Dirty water from a floor scrubber collects in this tank; 600 a year. Coordinates: x left, y aft, z up, from the floor under mid-machine.

Room: a shelf at z 507, a deck above at z 1002, posts at x ±192, another tank up to y −6, and the rear limit y 250.

Openings:
- top: 130 mm hatch at (−35, 130); 16 mm for locating pegs at (110, 170) and (−125, 50)
- floor: 40 mm for the air pipe at (105, 70)
- rear: 32 mm inlet at x −70, z 955
- left side: 40 mm drain at y 44, z 552; 22 mm level switch at y 180, z 900

It must hold 25 litres up to the switch. A fan sucks up to 10 kPa of vacuum in it. Fittings are welded in, and staff rinse it with detergent.

A closed, seamless vessel at 600 a year suits rotomoulding, and HDPE takes detergent and welded fittings. It is moulded shut, and the openings are cut afterwards, each where its hose needs it.

The box measures 360 × 246 mm at mid-height and is 487 mm high. That leaves 12 mm to the posts, and 8 mm under the deck for moulding stray. The walls lean in 1° both ways from the middle, so the part leaves a two-part mould. Up to the switch it holds about 29 litres beside the air pipe.

Vacuum sets the wall. With 6 mm, the largest panel sees about 0.44 × 0.01 × 340² / 6² = 14 MPa, under HDPE's yield, but it will bow in visibly. I crown each side 4 mm outward and round the edges 18 mm to stiffen it. A test at full vacuum must confirm that.

The model, in CadQuery:

```python
"""Recovery tank.

Body, flanks, seam and groove are those of the machine's outer skin. The drain hose lies in that groove, and the tank's drain faces the groove's foot; they serve here only to place the drain.
"""

import math
import cadquery as cq

DRAFT = 0.025  # the flanks lean in from the upright seam, both ways
BODY = [(250, 322, -360, 381, -144, 7.5, 6.8), (550, 308, -356, 366, -128, 4.6, 5.2), (850, 291, -338, 352, -56, 3.0, 3.3), (1120, 259, -294, 299, 90, 3.3, 2.2)]
BODY_BOW = (0.07, 0.09, 0.06, 0)  # crown of nose and tail, taper of the front and rear flanks
GROOVE_FOOT = (44, 552)  # y, z
GROOVE_SUNK = 11


def sin(a):
    return math.sin(math.radians(a))


def cos(a):
    return math.cos(math.radians(a))


def solve(f, a, b):
    """Where f changes its sign between a and b."""
    up = f(a) > 0
    for _ in range(34):
        m = (a + b) / 2
        a, b = (m, b) if (f(m) > 0) == up else (a, m)
    return a


def body_row(z):
    weights = [math.prod((z - q[0]) / (r[0] - q[0]) for q in BODY if q is not r) for r in BODY]
    return [sum(w * r[i] for w, r in zip(weights, BODY)) for i in range(1, 7)]


def flank(turn, z):
    """A point of the body's wall, a full, rounded outline. turn: 0 on the left, 90 at the tail."""
    half, nose, tail, widest, full_front, full_rear = body_row(z)
    c, s = cos(turn), sin(turn)
    if s < 0:
        n, reach, crowned, taper = full_front, nose - widest, BODY_BOW[0], BODY_BOW[2]
    else:
        n, reach, crowned, taper = full_rear, tail - widest, BODY_BOW[1], BODY_BOW[3]
    r = (abs(c) ** n + abs(s) ** n) ** (-1 / n)
    u, v = c * r, abs(s) * r
    x = u * (half * (1 - taper * v * v) - DRAFT * abs(reach) * v)
    return cq.Vector(x, widest + reach * v * (1 - crowned * u * u), z)


def drain_foot():
    """Where the drain leaves the groove toward the tank, under the skin."""
    y, z = GROOVE_FOOT
    turn = solve(lambda t: flank(t, z).y - y, -90, 90)
    along = flank(turn + 0.05, z) - flank(turn - 0.05, z)
    out = along.cross(flank(turn, z + 0.2) - flank(turn, z - 0.2)).normalized()
    return flank(turn, z) - out * GROOVE_SUNK


SHELF_Z, SHELF_T = 499, 8
TOP_Z = 1002
SUCTION_D = 32
TANK_WALL, TANK_DRAFT, TANK_BOW, TANK_CORNER, TANK_EDGE = 6, 1, 4, 42, 18
TANK_GAP = 8
TANK_LOW, TANK_TOP = SHELF_Z + SHELF_T, TOP_Z - TANK_GAP
DIRTY = (180, 123, 121, 26)  # half width, half length, middle, front corners: 36 litres
DIRTY_CAP = (-35, 130)
CAP_D = 130
TANK_PEGS = [(110, 170), (-125, 50)]
STANDPIPE = (105, 70)
STANDPIPE_D = 40
OUTLET_D = 16
INLET_X = -70
INLET_Z = 955
LEVEL_Z = 900
LEVEL_HOLE = 22
DRAIN_HOLE = 40


def tank_body(size, inset=0):
    """A drum-sided box, drafted both ways from the middle of its height; its seat is z = 0."""
    x, y, high = size[0] - inset, size[1] - inset, TANK_TOP - TANK_LOW
    a, b = x - TANK_BOW, y - TANK_BOW
    waist = (
        cq.Sketch()
        .arc((a, b), (0, y), (-a, b))
        .arc((-a, b), (-x, 0), (-a, -b))
        .arc((-a, -b), (0, -y), (a, -b))
        .arc((a, -b), (x, 0), (a, b))
        .assemble()
        .vertices("<Y")
        .fillet(size[3] - inset)
        .reset()
        .vertices(">Y")
        .fillet(TANK_CORNER - inset)
        .reset()
    )
    return (
        cq.Workplane("XY", origin=(0, 0, high / 2))
        .placeSketch(waist)
        .extrude(high / 2 - inset, taper=TANK_DRAFT)
        .faces(">Z")
        .edges()
        .fillet(TANK_EDGE - inset)
        .mirror("XY", (0, 0, high / 2), union=True)
    )


def tank_wall(size, z, x=None, y=None):
    """The plane on a tank's rear (at x) or left side (at y), at that height over the floor."""
    lean = abs(z - (TANK_TOP + TANK_LOW) / 2) * sin(TANK_DRAFT)
    if y is None:
        return cq.Plane((x, size[2] + size[1] - lean - TANK_BOW * (x / (size[0] - TANK_BOW)) ** 2, z), (1, 0, 0), (0, 1, 0))
    return cq.Plane((size[0] - lean - TANK_BOW * ((y - size[2]) / (size[1] - TANK_BOW)) ** 2, y, z), (0, 1, 0), (1, 0, 0))


def on_top(place):
    return cq.Plane((*place, TANK_TOP), (1, 0, 0), (0, 0, 1))


def in_floor(place):
    return cq.Plane((*place, TANK_LOW), (1, 0, 0), (0, 0, -1))


foot = drain_foot()
DRAIN = tank_wall(DIRTY, foot.z, y=foot.y)
INLET = tank_wall(DIRTY, INLET_Z, x=INLET_X)
LEVEL = tank_wall(DIRTY, LEVEL_Z, y=180)
DIRTY_HOLES = [(DRAIN, DRAIN_HOLE), (INLET, SUCTION_D), (LEVEL, LEVEL_HOLE), (in_floor(STANDPIPE), STANDPIPE_D)] + [(on_top(p), OUTLET_D) for p in TANK_PEGS]

vessel = tank_body(DIRTY).cut(tank_body(DIRTY, TANK_WALL)).translate((0, DIRTY[2], TANK_LOW))
for place, d in DIRTY_HOLES + [(on_top(DIRTY_CAP), CAP_D)]:
    vessel = vessel.cut(cq.Workplane(place).circle(d / 2).extrude(11, both=True))

result = vessel
```
